Painters hold a roller frame by this grip, or push a pole into its rear. The frame's 8 mm steel wire lies on the grip's axis. Measured forward from the wire's rear end, its first 18 mm is a flat, 15.7 × 3.2 mm, with a 6 mm cross hole at 7 mm. A 9.6 mm run-out leads to round wire, and at 102 mm a 35 degree bend begins, downward. The grip must stay on the wire under a 300 N pull, 5.3 N m of twist and 10 N m of bending. The pole's tip tapers 1:50, is 22.8 mm at its thick end and 65 mm long, and has to wedge without tools. The grip also hangs on an 8 mm hook and is washed in water after use. Yearly need: 30,000.

Polypropylene stands water and paint, and moulding it over the wire locks the two without a fastener. The plastic closes round the last 48 mm of wire. Shoulders and cross hole give 44 mm², so 300 N presses with 7 MPa. The flat takes the twist at about 7 MPa, and the bending adds about 3 MPa along the seat.

Behind the wire lies a 1:50 socket, 22.5 mm narrowing to 21.1 mm over 68.5 mm, so a pole's tip of nominal size wedges 18.5 mm before it bottoms, with 50 of its 65 mm in the cone. At 1:50 that is a reserve of 0.37 mm of diameter. A socket that starts at the tip's own 22.8 mm would leave only 3.5 mm, or 0.07 mm of diameter; a moulded polypropylene bore varies by more, so many poles would bottom while still loose. An oval mouth leads the tip in.

The grip is 170 mm long and 26 to 28 mm wide in the hand, with a 32 mm swell for the thumb. A hole of about 10 mm near the butt takes the hook.

Cores from both ends keep the walls thin. The wire's bend is in the way of a long lower front core, so behind the mouth the room below the wire is cored from the butt and only that above it from the front.

The model, in build123d:

```python
"""Grip. y runs rearward from the lips, at 0, to the butt; the wire's rear end is at y = 94. z is up."""

from math import radians, tan
from build123d import *

SHANK_D = 8
SHANK_CHAMFER = 0.8
SHANK_TIP, KNEE, BEND, BEND_R = 17, 48, 35, 40
FLAT_L, FLAT_W, FLAT_T, FLAT_R, FLAT_RUN = 18, 15.7, 3.2, 0.05, 9.6  # the rear end is pinched flat, and keys the grip against twist
EYE_D, EYE_AT = 6, 7  # a hole in the flat, which the grip's plastic fills
GRIP_START, GRIP_L = 21, 170
CREST_Y, CREST_LAND, CREST = 42, 2, (16, 15.5, 10.5, 15, 2)
HEAD_ROWS = [(0, 12.5, 11, 27, 28.5, 4, 2), (7, 12.5, 11.5, 19.5, 21.5, 3, 1.5), (15, 12.5, 12, 14.5, 17, 2.5, 0.5),
             (25, 12.5, 12, 10.5, 14.5, 2), (34, 13.5, 13, 10.5, 14.5, 2), (CREST_Y - CREST_LAND / 2, *CREST)]
HAND_ROWS = [(CREST_Y + CREST_LAND / 2, *CREST), (52, 13.5, 13, 9, 15, 4), (65, 13, 12, 8.5, 15, 5), (85, 13.5, 12.5, 8.5, 15, 5),
             (110, 13.5, 13, 8.5, 15, 5), (135, 13, 12.5, 8.5, 15, 5), (155, 13.5, 13, 8.5, 16, 5), (GRIP_L, 14, 13.5, 9.5, 17, 4)]
MOUTH_ROWS = [(-1, 11, 9.8, 23.5, 25, 4, 2), (7, 10.9, 10.1, 15.5, 17.5, 3, 1.5), (15, 10.8, 10.1, 11.5, 14, 2, 0.5), (25, 10.7, 10, 9, 12.3, 2)]
LIP_Z = 32
SCOOP = [(5, -LIP_Z), (1.5, -26), (4.5, -18), (8, -10), (9.5, 0), (7, 9), (2.5, 17), (0.5, 23), (6, LIP_Z)]  # the mouth's edge, y and z
LIP_CLIP = [(3.5, -LIP_Z), (16, -LIP_Z), (16, -19.5)]  # the lower lip's clipped corner, x and z
GROOVE, GROOVE_W, GROOVE_Y = [(-6, -25), (0, -26), (6, -25)], 1.2, 2.3  # a shallow groove across that lip, x and z, and its floor
HANG_Y, HANG_D, HANG_R, BUTT_R = 151, 10.5, 1, 1
BOSS_Y, SHANK_DEPTH, BOSS_D, DECK_Z = 46, 48, 12.8, 0.3
WALL, RIB, DRAFT = 2.5, 1.8, 0.5
SLAB_T = 7.8  # at its root; the draft leaves 1.9 or more on each face of the flat
SHOULDER_W, SHOULDER_L = 18, 24  # the boss widens over the flat's shoulders
BORE_END = BOSS_Y + SHANK_DEPTH
BULKHEAD_Y = BORE_END - FLAT_L
POCKET_ROWS = [MOUTH_ROWS[-1], (BULKHEAD_Y, 10.2, 9.5, 8.5, 11.8, 2)]
SOCKET_D, SOCKET_TAPER = 22.5, 1 / 50  # 0.3 under the pole's tip, which so wedges well before it bottoms
BELL_W, BELL_H, BELL_L = 23.8, 28, 5  # its oval lead-in
SHANK_END = GRIP_START + BORE_END
BEND_TANGENT = BEND_R * tan(radians(BEND / 2))
FRONT_RUN, REAR_RUN = SHANK_TIP + KNEE - BEND_TANGENT, SHANK_END - BEND_TANGENT
SHANK_PLACE, GRIP_PLACE = Pos(0, -SHANK_TIP, 0), Location((0, KNEE, 0), (-BEND, 0, 0)) * Pos(0, GRIP_START, 0)
ON_BASE = (Align.CENTER, Align.CENTER, Align.MIN)


def make_shank():
    """Its origin is the threaded tip, M8 x 1.25."""
    with BuildPart() as shank:
        with BuildLine(Plane.YZ):
            front = Line((0, 0), (FRONT_RUN, 0))
            bend = JernArc(front @ 1, front % 1, BEND_R, -BEND)
            Line(bend @ 1, bend @ 1 + bend % 1 * (REAR_RUN - FLAT_RUN - FLAT_L))
        with BuildSketch(Plane.XZ):
            Circle(SHANK_D / 2)
        sweep()
        tip, end = shank.faces().filter_by(GeomType.PLANE).sort_by(Axis.Y)
        chamfer(tip.edge(), SHANK_CHAMFER)
        root = Plane(end.center(), x_dir=(1, 0, 0), z_dir=end.normal_at()).offset(FLAT_RUN)
        with BuildSketch(root) as flat:
            RectangleRounded(FLAT_W, FLAT_T, FLAT_R)
        extrude(amount=FLAT_L)
        with BuildSketch(root.offset(-FLAT_RUN)) as neck:  # the pinch runs out in four flats with round corners
            RectangleRounded(SHANK_D, SHANK_D, SHANK_D / 2 - FLAT_R)
        loft([neck.sketch.face(), flat.sketch.face()])
        with Locations(root.offset(FLAT_L - EYE_AT)):
            Cylinder(EYE_D / 2, FLAT_T, rotation=(90, 0, 0), mode=Mode.SUBTRACT)
    return shank.part


def barrel(y, half_w, corner_x, corner_z, half_h, corner_r, drop=0):
    """A section of the grip: four arcs with rounded corners."""
    with BuildSketch(Plane((0, y, -drop), x_dir=(1, 0, 0), z_dir=(0, -1, 0))) as section:
        with BuildLine():
            for side in (1, -1):
                ThreePointArc((side * corner_x, -corner_z), (side * half_w, 0), (side * corner_x, corner_z))
                ThreePointArc((-corner_x, side * corner_z), (0, side * half_h), (corner_x, side * corner_z))
        make_face()
        fillet(section.vertices(), corner_r)
    return section.sketch.face()


def grip_body():
    """The outside, with its hanging hole."""
    with BuildPart() as body:
        loft([barrel(*row) for row in HEAD_ROWS])
        extrude(barrel(*HEAD_ROWS[-1]), amount=-CREST_LAND)
        loft([barrel(*row) for row in HAND_ROWS])
        fillet(body.faces().sort_by(Axis.Y)[-1].edges(), BUTT_R)
        with Locations(Location((0, HANG_Y, 0)), Location((0, HANG_Y, 0), (180, 0, 0))):
            Cone(HANG_D / 2 - 0.5, HANG_D / 2 + 0.5, LIP_Z, align=ON_BASE, mode=Mode.SUBTRACT)
        fillet(body.edges(Select.LAST).filter_by(GeomType.BSPLINE), HANG_R)
        with BuildSketch(Plane.XZ):
            Polygon(*LIP_CLIP, align=None)
            mirror(about=Plane.YZ)
        extrude(amount=-CREST_Y, mode=Mode.SUBTRACT)
    return body.part


def grip_insert():
    """The shank, as it lies in the grip."""
    return GRIP_PLACE.inverse() * SHANK_PLACE * make_shank()


def grip_mouth():
    """All that is open in front: the scoop between the lips, the drip cup, and the pockets above the deck."""
    with BuildPart() as boss:
        with BuildSketch(Plane.XZ.offset(-BULKHEAD_Y)):
            Circle(BOSS_D / 2)
            Rectangle(RIB, 2 * LIP_Z)
        extrude(amount=BULKHEAD_Y - BOSS_Y, taper=DRAFT)
        with BuildSketch(Plane.XZ.offset(-BULKHEAD_Y)), Locations((0, DECK_Z)):
            Rectangle(2 * LIP_Z, LIP_Z, align=(Align.CENTER, Align.MAX))
        extrude(amount=BULKHEAD_Y - BOSS_Y, taper=DRAFT)
        with BuildSketch(Plane.XZ.offset(-BULKHEAD_Y)):
            Rectangle(SHOULDER_W, SLAB_T)
        with BuildSketch(Plane.XZ.offset(SHOULDER_L - BULKHEAD_Y)):
            Rectangle(SHANK_D, SLAB_T - 2 * SHOULDER_L * tan(radians(DRAFT)))
        loft()
    with BuildPart() as mouth:
        loft([barrel(*row) for row in MOUTH_ROWS])
        loft([barrel(*row) for row in POCKET_ROWS])
        add(boss.part, mode=Mode.SUBTRACT)
        with BuildSketch(Plane.YZ):
            with BuildLine():
                Spline(*SCOOP)
                Polyline(SCOOP[-1], (-5, LIP_Z), (-5, -LIP_Z), SCOOP[0])
            make_face()
        extrude(amount=CREST[0], both=True)
        with BuildSketch(Plane.XZ.offset(-GROOVE_Y)):
            SlotArc(Edge.make_three_point_arc(*GROOVE), GROOVE_W)
        extrude(amount=GROOVE_Y)
    return mouth.part


def grip_socket():
    """The room in the butt: the pole's cone and its lead-in, and the pocket below the deck."""
    floor, rim = BOSS_Y + WALL, GRIP_L - BELL_L
    with BuildPart() as boss:
        with BuildSketch(Plane.XZ.offset(-floor)):
            Rectangle(2 * LIP_Z, SLAB_T)
        extrude(amount=floor - BORE_END - WALL, taper=DRAFT)
        with BuildSketch(Plane.XZ.offset(-floor)):
            Circle(BOSS_D / 2)
        extrude(amount=BOSS_Y - BULKHEAD_Y, taper=DRAFT)
        with BuildSketch(Plane.XZ.offset(-floor)):
            Rectangle(2 * LIP_Z, LIP_Z, align=(Align.CENTER, Align.MIN))
        extrude(amount=BOSS_Y - BULKHEAD_Y)
    with BuildPart() as socket:
        with BuildSketch(Plane.XZ.offset(-rim)):
            Circle(SOCKET_D / 2)
        with BuildSketch(Plane.XZ.offset(-GRIP_L)):
            Ellipse(BELL_W / 2, BELL_H / 2)
        loft()
        with Locations(Plane.XZ.offset(-rim)):
            Cone(SOCKET_D / 2, (SOCKET_D - SOCKET_TAPER * (rim - floor)) / 2, rim - floor, align=ON_BASE)
        add(boss.part, mode=Mode.SUBTRACT)
    return socket.part


with BuildPart() as grip:
    add(grip_body())
    add(grip_mouth(), mode=Mode.SUBTRACT)
    add(grip_socket(), mode=Mode.SUBTRACT)
    add(grip_insert(), mode=Mode.SUBTRACT)

result = grip.part
```
